This is the soft end of a spirit level, carried by a rigid core of ABS. In mm, z runs out from the beam's end, y is up, x across.

The core has a plate 2 thick, waisted like the beam, reaching y ±34.8 and x ±16.8, and on it a block 21 wide and 43 high that stands to z 13. The beam is 74 high and 36 wide with milled faces at y ±37. The core follows the raw bar, so with all tolerances the cap can sit 1.4 off its place, and it must never stand above those faces. The level's trade length puts the cap's end at z 17.5.

Plastic covers on the beam's sides end at z 0. Their ends may carry a stub, 2 x 1.6 and up to 0.5 high, at x ±15.8, y ±17.4, and the cap must fit either way round.

The level weighs 1.1 kg and falls 1 m onto concrete, about 11 J. Make 60,000 a year.

The rubber has to touch the ground before anything rigid does. Two rails, one on each side of the core's block, stand to 17.5 mm, which is 4.5 mm past the block. Their ends slope back above and below, so a corner blow meets a slant.

Solid rails would be stiff and would sink as they cool. Each has three pockets, 3.4 x 11.8 mm and 11 mm deep, so it can flex, and shallower ones in its corners. At least 4 mm of rubber remains between the deep pockets and the core's plate.

The cap is 71.2 mm high, 1.4 mm under each milled face, and covers the plate's upper and lower edges with 0.8 mm of rubber. Its sides are sunk where they meet the covers.

Four shallow pockets in the seat, 0.8 mm deep, clear the stubs whichever way round the cap goes. The material is TPE of a grade made to bond to ABS, injected over the core, so no glue is needed.

The part in FreeCAD (millimetres):

```python
"""End cap."""

import math

import FreeCAD as App
import Part
from FreeCAD import Vector

HEIGHT = 74
WIDTH = 36
CAP_L = 17.5
TOP = HEIGHT / 2
SIDE = WIDTH / 2
DRAFT = 0.6
CORE_DRAFT = 1
FIT = 0.15
GATE_ROOM = 0.8
FLANGE_T, FLANGE_EDGE = 5.5, 0.8
NECK_Y, NECK_Z, CREASE_Y, WEB_Z = 28.8, 12, 19.5, 15
BEVEL = (WEB_Z - NECK_Z) / (NECK_Y - CREASE_Y)
SET_BACK = 1.4
SKIN = 2.5
COVER_Y = 29.2
FACE_Z = WEB_Z + SKIN
GATE_Y, GATE_W, GATE_T = 17.4, 2, 1.6  # a side plate's gate, on its end
CAP_Y, CAP_SHOULDER, CAP_NOSE_Y, CAP_EDGE = TOP - SET_BACK, 9.8, 22, 1.8
CHANNEL_X, CHANNEL_Y, CHANNEL_Z, BRIDGE_Z, BLOCK_Y, BLOCK_Z = 10, 32.5, 3.5, 8, 21.5, 13
POCKET_X, POCKET_W, POCKET_L, POCKET_PITCH = 13.1, 3.4, 11.8, 14.4
CORNER_POCKET_Y = CAP_Y - 1.4 - POCKET_L / 2
POCKET_DEPTH, CORNER_POCKET_DEPTH = 11, 4
RECESS, RECESS_FALL = [(7, 32), (12.5, 21)], 0.11
CORE_T = 2
CORE_INSET = 1.2
CORE_Y = CAP_Y - 0.8  # the rubber covers the core's edge

ORIGIN = Vector(0, 0, 0)
X_AXIS, Y_AXIS, Z_AXIS = Vector(1, 0, 0), Vector(0, 1, 0), Vector(0, 0, 1)


def both_ways(points):
    """A half outline and its mirror image in y."""
    return points + [(x, -y) for x, y in reversed(points)]


def web_z(y):
    return WEB_Z - BEVEL * max(abs(y) - CREASE_Y, 0)


FLANGE = [(SIDE - FLANGE_EDGE, TOP), (SIDE, TOP - FLANGE_EDGE), (SIDE, TOP - FLANGE_T)]
WEB = [(NECK_Z, NECK_Y), (WEB_Z, CREASE_Y)]
COVER_FACE = [(web_z(COVER_Y) + SKIN, COVER_Y), (FACE_Z, CREASE_Y)]


def polygon_face(points):
    return Part.Face(Part.makePolygon(points + points[:1]))


def section():
    right = both_ways(FLANGE + WEB)
    left = [(-x, -y) for x, y in right]
    return polygon_face([Vector(x, y, 0) for x, y in (right + left)[::-1]])


def across(points, width=WIDTH):
    """A (z, y) profile, extruded across the cap."""
    return polygon_face([Vector(-width / 2, y, z) for z, y in points]).extrude(Vector(width, 0, 0))


def tapered_block(width, length, height, draft, z=0):
    """A centred block that narrows away from its base at z; a negative height goes down."""
    x, y, h = width / 2, length / 2, abs(height)
    inset = h * math.tan(math.radians(draft))
    wedge = Part.makeWedge(-x, 0, -y, inset - y, inset - x, x, h, y, y - inset, x - inset)
    return wedge.rotated(ORIGIN, X_AXIS, math.copysign(90, height)).translated(Vector(0, 0, z))


def at_each(shape, xs, ys):
    return Part.makeCompound([shape.translated(Vector(x, y, 0)) for x in xs for y in ys])


def core_head():
    # bears on the frame's end
    plate = (
        section()
        .makeOffset2D(-CORE_INSET, 2)
        .extrude(Vector(0, 0, CORE_T))
        .common(Part.makeBox(WIDTH, 2 * CORE_Y, CORE_T, Vector(-SIDE, -CORE_Y, 0)))
    )
    block = tapered_block(2 * CHANNEL_X + 1, 2 * BLOCK_Y, BLOCK_Z, DRAFT)
    end_edges = [
        e for e in block.Edges if e.CenterOfMass.z > BLOCK_Z - 0.01 and abs(e.CenterOfMass.y) > 1
    ]
    return plate.fuse(block.makeFillet(1.2, end_edges))


def cap_recess():
    """The sunken field in a cap's side: it carries on the side plate's shape, and deepens toward the rim."""
    outline = both_ways([(SIDE + 2, TOP - FLANGE_T + 0.9), FLANGE[-1]] + COVER_FACE)
    field = polygon_face([Vector(x, y, 0) for x, y in outline]).extrude(
        Vector(-RECESS_FALL * CAP_L, 0, CAP_L)
    )
    return field.common(across(both_ways([(0, RECESS[0][1])] + RECESS), 2 * WIDTH))


def gate_pockets():
    """Room in a cap's seat for the side plates' gate stubs; there are four, so that the cap goes on either way round."""
    x = WEB_Z + GATE_T / 2
    pocket = tapered_block(GATE_T + 2 * FIT, 2 * GATE_W, GATE_ROOM, CORE_DRAFT)
    return at_each(pocket, (-x, x), (-GATE_Y, GATE_Y))


# the bridge between the rails
bridge = across(
    [(0, CHANNEL_Y - 0.2), (BRIDGE_Z, CHANNEL_Y), (BRIDGE_Z, CHANNEL_Y + 1), (BRIDGE_Z - 2.5, TOP), (0, HEIGHT)]
)
channel = (
    tapered_block(2 * CHANNEL_X, HEIGHT + 2, CHANNEL_Z - CAP_L, DRAFT, CAP_L)
    .cut(bridge)
    .cut(bridge.mirror(ORIGIN, Y_AXIS))
)

corner_pockets = at_each(
    tapered_block(POCKET_W, POCKET_L, -CAP_L, DRAFT, CAP_L),
    (-POCKET_X, POCKET_X),
    (-CORNER_POCKET_Y, CORNER_POCKET_Y),
).common(
    across(
        both_ways(
            [(CAP_L, CAP_Y), (CAP_SHOULDER - CORNER_POCKET_DEPTH, CAP_Y), (CAP_L - CORNER_POCKET_DEPTH, CAP_NOSE_Y)]
        )
    )
)

pockets = at_each(
    tapered_block(POCKET_W, POCKET_L, -POCKET_DEPTH, DRAFT, CAP_L),
    (-POCKET_X, POCKET_X),
    (-POCKET_PITCH, 0, POCKET_PITCH),
)

cap = across(both_ways([(0, CAP_Y), (CAP_SHOULDER, CAP_Y - 0.15), (CAP_L, CAP_NOSE_Y)]))
rim = [e for e in cap.Edges if abs(e.CenterOfMass.x) > 1 and e.CenterOfMass.z > CAP_SHOULDER]
cap = cap.makeChamfer(CAP_EDGE, rim)

# a square block, turned by 45 degrees, bevels the four upright corners
corner_span = math.sqrt(2) * (SIDE - FLANGE_EDGE + CAP_Y)
corner_bevels = tapered_block(corner_span, corner_span, CAP_L, DRAFT).rotated(ORIGIN, Z_AXIS, 45)

cap = (
    cap.common(corner_bevels)
    .cut(pockets)
    .cut(channel)
    .cut(corner_pockets)
    .cut(cap_recess())
    .cut(cap_recess().mirror(ORIGIN, X_AXIS))
    .cut(core_head())
    .cut(gate_pockets())
    .removeSplitter()
)

result = cap
Part.show(result)
```
